This plate is the floor of a walking robot's apex. It joins three leg blocks, a bearing housing and a gear motor. One is needed a year, for dry indoor use.

Datum: the rotor axis and the plate's top face.
- Leg blocks at 90, 210 and 330 degrees. Each has two M4 screws from above, 33.5 mm out and 8.5 mm to each side, and two 3 mm pins on its centre line at 28.5 and 36.5 mm.
- The blocks' flat undersides end 40.2 mm out.
- Housing above: spigot 34.96 mm across and 1.8 mm long. Its lower bearing, 30 mm outside, must rest 2 mm below the datum and be touched only outside 27 mm.
- Gear motor below: centring ring 26.94 mm across and 1.5 mm high, four M3 screws on a 38 mm square.
- The housing is clamped with up to 3 kN and passes on a 23 N m rocking moment.

One plate has to centre the motor and the bearings on the same axis, so both locate in one stepped bore. A 27 mm hole takes the motor's ring from below. A 35 mm counterbore, 2 mm deep, takes the housing's spigot with 0.04 mm of play. The 3 mm ledge left between them carries the bearing's outer ring.

The plate is 5 mm 6061. That gives the M4 screws 5 mm of thread, with no nuts to hold beside the motor.

The outline is laser-cut. Bore, pin holes and threads are then milled and drilled, because a laser edge is too rough to locate on. Pin holes are reamed to 2.98 mm so that the pins stay in.

The sides stop 40 mm out under the blocks, just short of where their undersides curve down. Between the legs they come in to 31 mm, which still leaves 3.5 mm of metal outside the motor's screw holes.

CAD program (build123d, mm):

```python
"""Lower plate. z = 0 is its underside; the datum, its top face, is at z = 5."""

import math
from build123d import *

LEG_BEARINGS = (210, 330, 90)  # left, right and rear leg
LEAD_IN = 0.5
DOWEL = (3, 10)  # ISO 2338 m6
DOWEL_TIGHT = DOWEL[0] - 0.02  # reamed
PLATE_T = 5
PLATE_TO_LEG = 40
PLATE_TO_WINDOW = 31
PLATE_CORNER = 3
BLOCK_BOLT_R = 33.5
BLOCK_BOLT_SIDE = 8.5
BLOCK_DOWEL_R = (28.5, 36.5)
DRUM_PILOT_D = 35
DRUM_SUNK = 2  # the lower bearing stands this deep in the lower plate
LIP_D = 27  # abutment of the outer rings
GEARBOX_HOLES = 38


def polar(radius, angle, centre=(0, 0)):
    return centre[0] + radius * math.cos(math.radians(angle)), centre[1] + radius * math.sin(math.radians(angle))


def bearing_of(start, end):
    return math.degrees(math.atan2(end[1] - start[1], end[0] - start[0]))


def turned(point, angle):
    return polar(math.hypot(*point), angle + bearing_of((0, 0), point))


BLOCK_BOLTS = [turned((BLOCK_BOLT_R, side * BLOCK_BOLT_SIDE), bearing) for bearing in LEG_BEARINGS for side in (-1, 1)]
BLOCK_DOWELS = [polar(radius, bearing) for bearing in LEG_BEARINGS for radius in BLOCK_DOWEL_R]


def rim(part, z, d):
    return part.edges().filter_by(GeomType.CIRCLE).filter_by(lambda e: abs(e.radius - d / 2) < 1e-3 and abs(e.arc_center.Z - z) < 1e-3)


def plate_outline():
    with BuildSketch(mode=Mode.PRIVATE) as outline:
        RegularPolygon(PLATE_TO_LEG, 3, major_radius=False, rotation=LEG_BEARINGS[0] + 60)
        RegularPolygon(PLATE_TO_WINDOW, 3, major_radius=False, rotation=LEG_BEARINGS[0], mode=Mode.INTERSECT)
        fillet(outline.vertices(), PLATE_CORNER)
    return outline.sketch


with BuildPart() as plate:
    extrude(plate_outline(), amount=PLATE_T)
    with Locations((0, 0, PLATE_T)):
        CounterBoreHole(LIP_D / 2, DRUM_PILOT_D / 2, DRUM_SUNK)  # centres the gear motor below and the drum above
    chamfer(rim(plate, PLATE_T, DRUM_PILOT_D), LEAD_IN)
    with Locations(*BLOCK_BOLTS):
        Hole(4 / 2)
    with Locations(*BLOCK_DOWELS):
        Hole(DOWEL_TIGHT / 2)
    with GridLocations(GEARBOX_HOLES, GEARBOX_HOLES, 2, 2):
        Hole(3 / 2)

result = plate.part
```
